The steel output of a micro servo needs an upper bearing in its plastic housing. The output's journal is ground to 4.87 mm and is pushed in from below during assembly. It swings 90° either way and loads the bearing with up to 61 N sideways at stall.

The housing offers a round seat, 5.9 mm in diameter and 1.1 mm deep, open from below with a small lead-in and closed above by a shoulder with a 5.2 mm hole. A 5.8 mm hub on the output turns 0.25 mm below the seat's mouth. The bearing must not turn in the seat. Some grease is present, and the surroundings are dry. Quantity: 1,000,000 a year.

Sliding steel directly on the plastic would wear the housing, so a brass sleeve goes between them. Free-cutting brass turns quickly and runs well against ground steel.

The bore is reamed to 4.9 mm for 0.03 mm of play. At its lower end a 60° countersink, 0.3 mm deep, guides the journal in. That leaves 0.9 mm of plain bore, and 61 / (4.87 × 0.9) gives 14 MPa, modest for brass.

The outside is 5.93 mm, 0.03 mm over the seat, and knurled so that it bites and can't turn. A 0.1 mm chamfer on the upper edge starts it into the seat. At 1.2 mm long it fills the seat and stands 0.1 mm out of it. That leaves 0.15 mm to the hub, which can then touch only brass, not the housing. The shoulder above and the hub below shut it in without a flange.

Knurling comes before drilling, while the bar is still solid, because the finished wall is only 0.5 mm.

The model, in FreeCAD:

```python
"""Output bush. Its outside is knurled, and the journal enters its bore from below. It is shut in between the roof and the output gear's hub."""

from math import radians, tan

import FreeCAD as App
import Part
from FreeCAD import Vector

SEAT_LEAD = 0.3
LEAD_ANGLE = 30  # of the bore's lead-in, from the axis
FLARE = SEAT_LEAD * tan(radians(LEAD_ANGLE))
LEAD_IN = 0.1
BUSH_BORE = 4.9
BUSH_D = 5.93
BUSH_L = 1.2

bush = Part.makeCylinder(BUSH_D / 2, BUSH_L)
top_edges = [e for e in bush.Edges if e.CenterOfMass.z > BUSH_L - 1e-4]
bush = bush.makeChamfer(LEAD_IN, top_edges)
bush = bush.cut(Part.makeCylinder(BUSH_BORE / 2, BUSH_L + 2, Vector(0, 0, -1)))
bush = bush.cut(Part.makeCone(BUSH_BORE / 2 + FLARE, BUSH_BORE / 2, SEAT_LEAD))

result = bush
Part.show(result)
```
